- Three 7 mm cables run along a lifting arm to a moving head. This post holds them up near the arm's tip, in a strap loop through which they slide.
- It is fixed to the inner face of one prong of the arm, a vertical 2.5 mm steel plate 44 mm deep at that place. Heights below are from the plate's top edge.
- The strap loop sits at 172 mm.
- A flat tab, 3 mm thick, is slipped over the post and welded on at 67 mm.
- Someone will use it as a handle: allow 200 N sideways at the loop.
- Wet concrete, hosing, sun.
- 300 a year.

A grab at the loop decides the thickness: 200 N × 172 mm = 34 N m at the plate's edge. Round bar of 16 mm has a section modulus of 402 mm³, which gives 86 MPa. A 12 mm bar would see 203 MPa, too near the yield of S235.

Round bar also has no edge along its length to chafe the sliding cables, and the tab slips over it in any direction.

The bar is 230 mm long, sawn, cross-drilled once and chamfered at the top. About 40 mm lie against the prong, nearly its full depth, for a weld down each side. The other 190 mm stand above it, 18 mm beyond the loop, which leaves room for the strap's hole and the chamfer. It needs no threads, and is powder-coated with the arm.

The loop is slack, so that the cables can slide, and on a plain bar nothing would keep it from dropping about 100 mm to the tab. So the 4.8 mm strap is threaded through a 6 mm hole in the bar, 212 mm from the lower end. The hole runs along the arm, so that its mouths don't face the cables beside the bar, and the bar must be turned to suit when it is welded on. Both mouths are countersunk to 9 mm, to spare the strap. The hole lies at the height of the grab, where the bar hardly bends.

A plainly sawn top would have a sharp rim, where hands grip and cables pass, so it is chamfered by 2 mm.

CAD program (build123d, mm):

```python
"""Cable post. A stanchion on the right prong; the head's cables slide in a loop at its top.

x runs along the arm. z = 0 is the bar's lower end, 40 mm below the plate's top edge. CABLE_POST_Z holds the heights of both ends above the floor.
"""

from build123d import *

CABLE_POST_D = 16
CABLE_POST_Z = (420, 650)
CABLE_POST_CHAMFER = 2  # hands grip the top, and cables pass it
STRAP_HOLE_D, STRAP_SINK_D, STRAP_HOLE_Z = 6, 9, 212  # the strap is threaded through, so that its slack loop can't drop


def facing(point, z, x=None):
    return Location(Plane(origin=point, z_dir=z, x_dir=x))


def barrel(a, b, d, mode=Mode.ADD):
    way = Vector(b) - Vector(a)
    with Locations(facing(a, way)):
        Cylinder(d / 2, way.length, align=(Align.CENTER, Align.CENTER, Align.MIN), mode=mode)


with BuildPart() as post:
    barrel((0, 0, 0), (0, 0, CABLE_POST_Z[1] - CABLE_POST_Z[0]), CABLE_POST_D)
    chamfer(post.edges().group_by(Axis.Z)[-1], CABLE_POST_CHAMFER)
    barrel((-CABLE_POST_D, 0, STRAP_HOLE_Z), (CABLE_POST_D, 0, STRAP_HOLE_Z), STRAP_HOLE_D, Mode.SUBTRACT)
    for s in (-1, 1):  # countersinks of 90 degrees, which start 1 mm outside the bar
        r = STRAP_SINK_D / 2 + 1
        with Locations(facing((s * (CABLE_POST_D / 2 + 1), 0, STRAP_HOLE_Z), Vector(-s, 0, 0))):
            Cone(r, 0, r, align=(Align.CENTER, Align.CENTER, Align.MIN), mode=Mode.SUBTRACT)

result = post.part
```
